A brush motor in a robot vacuum needs its pinion. The motor turns at 9,000 rpm and gives 10 mN m, or about 21 mN m before the controller cuts it off.

Its steel shaft is 3.175 mm in diameter, and a knurl adds 0.025 mm over the last 6 mm. Nothing else holds the pinion, and the shaft gets warm.

The mating wheel is acetal: 52 teeth, module 0.5, 20 degrees, profile shift -0.3, 3.8 mm wide. It lies 16.05 mm from the motor's axis, and its outer face is 1 mm short of the shaft's end. The gears are greased and enclosed. We build 50,000 robots a year, with one pinion each.

At 16.05 mm between axes, a 52-tooth wheel of module 0.5 leaves room for 12 teeth and 0.05 mm of play. Twelve teeth would be undercut at 20 degrees, so they get a profile shift of +0.3, which also matches the wheel's -0.3.

Between tooth root and bore only 0.94 mm is left. A plastic ring that thin would creep on a warm shaft and let go. Free-cutting brass keeps its grip. The blank is turned and reamed to 3.175 mm, so the knurl provides the press, and then hobbed. The teeth run right through, which gives the hob a free way out.

The width is 4.6 mm, covering the wheel's 3.8 mm with a little over at both ends. At cut-off the tooth force is 21/3 = 7 N, light for brass. A 0.4 mm chamfer at one end of the bore leads it onto the shaft.

CAD program (build123d, mm):

```python
"""Roller pinion. z = 0 is its outer end, 0.5 mm short of the shaft's end; z points to the motor."""

import math
from build123d import *

DRAFT = 0.6
SHIFT, BACKLASH = 0.3, 0.08  # pinions plus, their wheels minus; backlash in modules on each gear
FIRST_MODULE = 0.5
PINION_T = 12


def polar(r, degrees, about=(0, 0)):
    return (about[0] + r * math.cos(math.radians(degrees)), about[1] + r * math.sin(math.radians(degrees)))


def outline(*corners):
    """A polygon of (x, y) or (x, y, radius) corners."""
    points, ends = [Vector(c[0], c[1]) for c in corners], []
    for k, corner in enumerate(corners):
        p = points[k]
        a, b = (points[k - 1] - p).normalized(), (points[(k + 1) % len(points)] - p).normalized()
        r, half = corner[2] if len(corner) > 2 else 0, math.radians(a.get_angle(b)) / 2
        ends.append((p + a * (r / math.tan(half)), p + (a + b).normalized() * (r / math.sin(half) - r), p + b * (r / math.tan(half))) if r else (p, None, p))
    edges = []
    for k, (start, middle, end) in enumerate(ends):
        if middle is not None:
            edges.append(Edge.make_three_point_arc(start, middle, end))
        if (ends[(k + 1) % len(ends)][0] - end).length > 1e-6:
            edges.append(Edge.make_line(end, ends[(k + 1) % len(ends)][0]))
    return upright(Face(Wire(edges)))


def upright(face):
    return face if face.normal_at().Z > 0 else -face


def arcs(*runs):
    """A closed sketch: each run is a point to draw a line to, or a pair (through, to) for an arc."""
    here, edges = runs[0], []
    for run in [*runs[1:], runs[0]]:
        curved = isinstance(run[0], tuple)
        to = run[1] if curved else run
        if math.dist(here, to) > 1e-6:
            edges.append(Edge.make_three_point_arc(here, *run) if curved else Edge.make_line(here, to))
        here = to
    return upright(Face(Wire(edges)))


def teeth(module, count, shift=0.0):
    """Involute spur gear of 20 degrees, one tooth on +x."""
    pitch = module * count / 2
    base, root, tip = pitch * math.cos(math.radians(20)), pitch + module * (shift - 1.25), pitch + module * (shift + 1)
    involute = lambda r: math.tan(math.acos(base / r)) - math.acos(base / r)
    half = lambda r: math.degrees((math.pi / 2 + 2 * shift * math.tan(math.radians(20)) - BACKLASH) / count + involute(pitch) - involute(max(r, base)))
    foot, runs = max(base, root), []
    waist = foot + 0.45 * (tip - foot)
    for k in range(count):
        at = lambda r, side: polar(r, k * 360 / count + side * half(r))
        runs += [at(root, -1), at(foot, -1), (at(waist, -1), at(tip, -1)), at(tip, 1), (at(waist, 1), at(foot, 1)), at(root, 1)]
    return arcs(*runs)


def prism(sketch, z0, z1, draft=DRAFT, on=Plane.XY):
    """The sketch at z0, extruded to z1 and narrowing that way by the draft."""
    solid = Solid.extrude(Pos(0, 0, z0) * sketch, (0, 0, z1 - z0))
    if draft:
        solid = solid.draft([f for f in solid.faces() if abs(f.normal_at().Z) < 0.01], Plane((0, 0, z0), z_dir=(0, 0, z1 - z0)), draft)
    return on.location * solid


def turned(*corners):
    """A section of (radius, z) corners, revolved about z."""
    return Solid.revolve(Plane((0, 0, 0), x_dir=(0, -1, 0), z_dir=(-1, 0, 0)).location * outline(*corners), 360, Axis.Z)


def pad(sketches, z0, z1, draft=DRAFT, on=Plane.XY, mode=Mode.ADD):
    add([prism(s, z0, z1, draft, on) for s in (sketches if isinstance(sketches, list) else [sketches])], mode=mode)


def slab(sketches, z0, z1, on=Plane.XY):
    pad(sketches, z0, z1, 0, on)


ROLLER_PINION_W = 4.6
ROLLER_SHAFT = 3.175
PINION_LEAD = 0.4

r, width = ROLLER_SHAFT / 2, ROLLER_PINION_W
with BuildPart() as p:
    slab(teeth(FIRST_MODULE, PINION_T, SHIFT), 0, width)
    add(turned((0, 0), (r, 0), (r, width - PINION_LEAD), (r + PINION_LEAD, width), (0, width)), mode=Mode.SUBTRACT)

result = p.part
```
